- A cross bar for the hand trolley of a 195 kg survey boat. The same bar serves in two places.
- Datum: the bar's middle.
- Two bars tie the trolley's upright tubes together, one at each end. The other two lie between its top rails and hold the tie-down straps.
- In both places the neighbours are 28 mm round steel tubes, parallel to each other and square to the bar, with their axes at ±182 mm.
- Straps: 25 mm wide, round the bar at ±150 mm. Each pulls up with up to 0.6 kN when the boat bounces by 1 g.
- The boat's weight does not rest on these bars.
- Wet quays and salt spray.
- 160 a year.

Since both places have the same span and the same tubes at the ends, one bar does for all four. It is 28 mm tube of S235 steel, like its neighbours, sawn and then coped at both ends to fit round them. The copes lie in line, so the bar fits between posts or, turned, between rails. It is powder coated after welding.

The straps are its main load. Each pulls 32 mm from the rail's axis, which gives 600 × 32 / 649 mm³ = 30 MPa with a 1.2 mm wall. A heavier tube would only add weight to push.

Between the copes 336 mm of tube stays free. A strap's edge is then about 5 mm from the rail, so it cannot wander far outward.

The model, in OpenSCAD:

```openscad
// Trolley bar, drawn along z from the axis of one neighbour: its middle, the brief's datum, is at z = 182. Both neighbours run along y.

$fn = 96;

TROLLEY_D = 28;
TROLLEY_WALL = 1.2;
TROLLEY_X = 182;

module tube(d, wall, length) {
    linear_extrude(length)
        difference() {
            circle(d / 2);
            circle(d / 2 - wall);
        }
}

// A tube along z between the axes of two neighbours, coped at each end to a tube along y.
module member(d, wall, length, cope_d) {
    short = d / 5;
    difference() {
        translate([0, 0, short])
            tube(d, wall, length - 2 * short);
        for (z = [0, length])
            translate([0, 0, z])
                rotate([90, 0, 0])
                    cylinder(r = cope_d / 2 + 0.02, h = 8 * d, center = true);
    }
}

member(TROLLEY_D, TROLLEY_WALL, 2 * TROLLEY_X, TROLLEY_D);
```
